Pulled by the parking cable, this part turns the shaft that clamps a van's rear brake. The shaft ends in a six-tooth spline, 14 mm over the teeth and 10.8 mm at the roots, with a shoulder in front and an M6 screw in its end. Round grooves of 2 mm radius part the teeth, whose corners are rounded by 0.6 mm; at rest one groove points straight right. Seen from the rear and measured from the shaft's axis and shoulder, the cable's eye hooks on 47.6 mm left, 28.2 mm down and 15.3 mm forward, and pulls toward a point 65.6 mm left, 58.6 mm up and 30.1 mm forward. Two fixed 10 mm screw heads, 14.25 mm either side and 24.7 mm up, reach 2.7 mm behind the shoulder and must stop it at rest and after 40° clockwise. A 2.5 mm spring wire pushes it back from 28.1 mm right and 24.3 mm up. Pulls reach 1000 N often and 1500 N rarely, amid salt and grit. Yearly need: 20,000.

At 1500 N the cable puts up to 81 N m into the spline. On 3.5 mm strip the six teeth then bear at least 390 MPa, more than the 355 at which plain S355 yields. I keep the cheap pressed strip and case harden it, then zinc plate and bake it. The spline's corners are rounded by about 0.6 mm to ease the stress in the hard teeth.

The cable's eye lies well forward of the shoulder, so the lower end is cranked: two opposite bends of 100°, on a 4 mm inside radius, offset the hook 17 mm forward. The hook's bend widens into the crank, and its finger keeps the eye from slipping off.

The plate's outline does the stopping. One edge rests on the right screw head; another meets the left head after 40°. A 4 mm slot, open at the edge, takes the spring wire.

The model, in FreeCAD:

```python
"""Lever."""

import math
import FreeCAD as App
import Part
from FreeCAD import Vector

BOLT_R = 28.5
BOLT_ANGLE = 30
BOLTS = [(side * BOLT_R * math.sin(math.radians(BOLT_ANGLE)), BOLT_R * math.cos(math.radians(BOLT_ANGLE))) for side in (-1, 1)]
STROKE = 40
BALLS = 3
SPLINE_D, SPLINE_ROOT, FLUTE_D, SPLINE_PLAY, SPLINE_TEETH = 14, 10.8, 4, 0.05, 2 * BALLS  # the shaft rides on three balls and may go in a third of a turn round; six teeth line up all the same
SPLINE_CORNER = 0.6  # rounds the roots of the hardened lever's teeth
LEVER_T = 3.5
REST_ANGLE = 61
HEAD_D = 10
STOP_Z = BOLT_R * math.cos(math.radians(BOLT_ANGLE + STROKE)) - HEAD_D / 2  # this edge meets the left screw head at full stroke
CRANK_BEND = ((-30, -40.5), 112, 27.5, -100, 4, (0, 0, 0))  # 100 degrees at most in the die, on a radius that the strip bears
WEB_L, SLOT_W, SLOT_WAY = 3.6, 4, -20  # the crank's flat; the spring's notch
HOOK_W, HOOK_FLARE = 9.5, 10  # the hook's bend widens into the web
HOOK_BEND = ((CRANK_BEND[2] - HOOK_W, WEB_L), 0, HOOK_W, -CRANK_BEND[3], CRANK_BEND[4], (HOOK_FLARE, 0, 0))
WEB = [(0, 0), (CRANK_BEND[2], 0), (CRANK_BEND[2], WEB_L), (CRANK_BEND[2] - HOOK_W - HOOK_FLARE, WEB_L)]
HOOK = [(0, 0), (HOOK_W, 0), (HOOK_W, 10, 5), (-12, 10.5, 2.5), (-10.5, 5, 2), (0, 4, 2.5)]
WIRE_D = 2.5
COIL_AT = (25.5, -23.5)
COIL_R = 11.5
LEG_ANGLES = (73, 45)
LEG_LENGTHS = (43.5, 32)
PIN_R = 3


def away(length, angle, start=(0, 0)):
    return start[0] + length * math.cos(math.radians(angle)), start[1] + length * math.sin(math.radians(angle))


def outline(points):
    """A wire through (x, y) or (x, y, corner radius)."""
    corners = []
    for i, (x, y, *radius) in enumerate(points):
        corner = Vector(x, y, 0)
        if radius:
            back = (Vector(*points[i - 1][:2]) - corner).normalize()
            ahead = (Vector(*points[(i + 1) % len(points)][:2]) - corner).normalize()
            half = back.getAngle(ahead) / 2
            reach = radius[0] / math.tan(half)
            middle = corner + (back + ahead).normalize() * (radius[0] / math.sin(half) - radius[0])
            corners.append([corner + back * reach, middle, corner + ahead * reach])
        else:
            corners.append([corner])
    edges = []
    for i, corner in enumerate(corners):
        edges.append(Part.LineSegment(corners[i - 1][-1], corner[0]).toShape())
        if len(corner) == 3:
            edges.append(Part.Arc(*corner).toShape())
    return Part.Wire(edges)


def flat(points):
    return Part.Face(outline(points)).extrude(Vector(0, 0, LEVER_T))


def bend_ends(bend):
    start, heading, width, *_ = bend
    return [start, away(width, heading, start)]


def flared(bend, share):
    """How far a bend's metal reaches beyond its start, at that share of its angle; its flare is a Bezier curve."""
    first, middle, last = bend[-1]
    return first * (1 - share) ** 2 + 2 * middle * share * (1 - share) + last * share ** 2


def bent(place, bend, thickness):
    """The bend's metal, and the placement of the flange beyond it."""
    start, heading, width, angle, radius, flare = bend
    root = place * App.Placement(Vector(*start), App.Rotation(Vector(0, 0, 1), heading))
    axis_z = thickness + radius if angle > 0 else -radius
    reach = max(flare)

    def turn(share):
        return App.Placement(Vector(0, 0, 0), App.Rotation(Vector(1, 0, 0), angle * share), Vector(0, 0, axis_z))

    def section(a, b, over, share=0):
        points = [(a, 0, -over), (b, 0, -over), (b, 0, thickness + over), (a, 0, thickness + over), (a, 0, -over)]
        return Part.makePolygon([turn(share).multVec(Vector(*p)) for p in points])

    metal = Part.Face(section(-2 * reach, width, 0)).revolve(
        Vector(0, 0, axis_z), Vector(math.copysign(1, angle), 0, 0), abs(angle)
    )
    if any(flare):
        sections = [section(-3 * reach, -flared(bend, k / 10), 1, k / 10) for k in range(-1, 12)]
        metal = metal.cut(Part.makeLoft(sections, True))
    return metal.transformed(root.toMatrix()), root * turn(1)


REST = [away(along, REST_ANGLE, away(HEAD_D / 2, REST_ANGLE - 90, BOLTS[1])) for along in (-9.5, 12)]  # the edge that rests on the right screw head
PIN = away(LEG_LENGTHS[0] + PIN_R, LEG_ANGLES[0], away(COIL_R, LEG_ANGLES[0] + 90, COIL_AT))
PIN_SEAT = [(*away(side * SLOT_W / 2, SLOT_WAY + 90, away(WIRE_D / 2, SLOT_WAY + 180, PIN)), SLOT_W / 2 - 0.05) for side in (1, -1)]
LEVER = (bend_ends(CRANK_BEND) + [(-31.5, -12, 9), (-31.5, STOP_Z, 1), (-18.5, STOP_Z, 8), (-9.5, 18, 14), (4, 18.5, 14), (*REST[0], 6), (*REST[1], 4), (37.5, 29.5, 3)]
         + [(*away(8.5, SLOT_WAY, PIN_SEAT[0]), 2), *PIN_SEAT, (*away(6, SLOT_WAY, PIN_SEAT[1]), 2), (31, 8, 10), (9, -8.5, 20), (-16.5, -35.5, 10)])


def angle_between(a, b, opposite):
    """The angle between sides a and b of a triangle."""
    return math.degrees(math.acos((a ** 2 + b ** 2 - opposite ** 2) / (2 * a * b)))


def spline_outline(play=0):
    outer_r = SPLINE_D / 2 + play
    flute_r = FLUTE_D / 2 - play
    corner_r = SPLINE_CORNER + play
    flute_at = (SPLINE_ROOT + FLUTE_D) / 2
    # where the corners' centres lie, seen from the spline's axis and from the flute's
    from_axis = angle_between(flute_at, outer_r - corner_r, flute_r + corner_r)
    from_flute = angle_between(flute_at, flute_r + corner_r, outer_r - corner_r)
    pitch = 360 / SPLINE_TEETH

    edges = []
    for k in range(SPLINE_TEETH):
        angle = k * pitch
        flute = away(flute_at, angle)
        corners = []
        for side in (-1, 1):
            centre = away(outer_r - corner_r, angle + side * from_axis)
            corners.append([
                away(outer_r, angle + side * from_axis),
                away(corner_r, angle + side * (from_axis - from_flute) / 2, centre),
                away(flute_r, angle + 180 - side * from_flute, flute),
            ])
        first, last = corners
        arcs = [
            first,
            [first[2], away(flute_r, angle + 180, flute), last[2]],
            last[::-1],
            [last[0], away(outer_r, angle + pitch / 2), away(outer_r, angle + pitch - from_axis)],
        ]
        edges += [Part.Arc(*[Vector(*p) for p in arc]).toShape() for arc in arcs]
    return Part.Wire(edges)


crank, web = bent(App.Placement(), CRANK_BEND, LEVER_T)
knee, hook = bent(web, HOOK_BEND, LEVER_T)

spline = Part.Face(spline_outline(SPLINE_PLAY)).extrude(Vector(0, 0, LEVER_T))
result = flat(LEVER).cut(spline).multiFuse([
    crank,
    flat(WEB).transformed(web.toMatrix()),
    knee,
    flat(HOOK).transformed(hook.toMatrix()),
]).removeSplitter()
Part.show(result)
```
